In a coil winder a spindle turns at 1500 rpm while the winding head on its end must stand still, and this part is the link between them. Measured back from its front face, two 6002 bearings (15 × 32 × 9 mm) on the spindle lie at 4 to 22 mm, and a toothed pulley that keeps the head upright, 13 mm long with a 32 mm bore and two radial M3 set screws, at 26 to 39 mm. The head sits on the front face with a 32 mm spigot 4 mm long and two M5 threads 31 mm above and below the axis. Enamelled wire pulls on the head with 20 N up to 42 mm off the axis, and its nozzle circles outside with its inner edge at radius 77 mm; 240 are needed a year.

Head, bearings and pulley must share one axis, so I turn all their seats on one piece of C45. A 32 bore, 22 deep, takes the head's spigot and behind it both bearings. The spigot thus centres the head and also holds the outer rings against the shoulder, where the bore narrows to 24 for the spindle.

The pulley sits on a neck of 32 behind a hub of 44. The wire can twist the head with 20 × 0.042 = 0.84 N m, so the neck has two flats, 30.6 across, for the set screws to bear on. The screws' burrs then stay below the seat, and the pulley still draws off.

The flange is 128 across and 8 thick. It leaves 13 to the nozzle, and its rim is bevelled on both sides because slack wire may touch it. For the same reason it is polished and chromed. Two 5.5 holes pass the head's screws; two more of 8 lie 54 from the axis.

The part in FreeCAD (millimetres):

```python
"""Head disc."""

import math
import FreeCAD as App
import Part
from FreeCAD import Vector

UP = Vector(0, 0, 1)
SIDES = (-1, 1)
CLEAR = {3: 3.4, 4: 4.5, 5: 5.5, 6: 6.6, 8: 9, 10: 11}
RING_L = 13
DISC_Y = 232
HEAD_BEARING_Y = 236
HEAD_PULLEY_Y = 258
HEAD_SCREW = 31
DISC_D = 128
DISC_T = 8
RING_BORE, RING_FLAT = 32, 15.3  # the pulley's neck, and the distance from the axis to its flats for the set screws


def turned(*profile):
    """Revolves an outline of (diameter, z) about the z axis."""
    points = [Vector(0, 0, profile[0][1])]
    points += [Vector(d / 2, 0, z) for d, z in profile]
    points += [Vector(0, 0, profile[-1][1]), points[0]]
    return Part.Face(Part.makePolygon(points)).revolve(Vector(0, 0, 0), UP, 360)


def bore(diameter, z0, z1):
    return Part.makeCylinder(diameter / 2, z1 - z0, Vector(0, 0, z0))


def seat(diameter, mouth, floor, edge=0.5):
    """A fitting bore along z, with a lead-in at its mouth."""
    return turned((diameter + 2 * edge, mouth), (diameter, mouth + math.copysign(edge, floor - mouth)), (diameter, floor))


def ring_flats(z0, z1):
    width = RING_BORE / 2 - RING_FLAT
    return [Part.makeBox(width, RING_BORE, z1 - z0, Vector(x, -RING_BORE / 2, z0))
            for x in (-RING_BORE / 2, RING_FLAT)]


hub = HEAD_PULLEY_Y - DISC_Y
disc = turned((DISC_D - 6, 0), (DISC_D, 3), (DISC_D, DISC_T - 1), (DISC_D - 2, DISC_T), (44, DISC_T), (44, hub), (31.4, hub), (31.4, hub + 2),
              (RING_BORE, hub + 2), (RING_BORE, hub + RING_L), (RING_BORE - 1, hub + RING_L + 1))
for flat in ring_flats(hub + 2, hub + RING_L + 1):
    disc = disc.cut(flat)
disc = disc.cut(seat(32, 0, HEAD_BEARING_Y + 18 - DISC_Y))  # H7 for two 6002
disc = disc.cut(bore(24, 0, hub + RING_L + 1))
for side in SIDES:
    disc = disc.cut(Part.makeCylinder(CLEAR[5] / 2, DISC_T, Vector(0, side * HEAD_SCREW, 0)))
    disc = disc.cut(Part.makeCylinder(8 / 2, DISC_T, Vector(0, side * 54, 0)))

result = disc.removeSplitter()
Part.show(result)
```
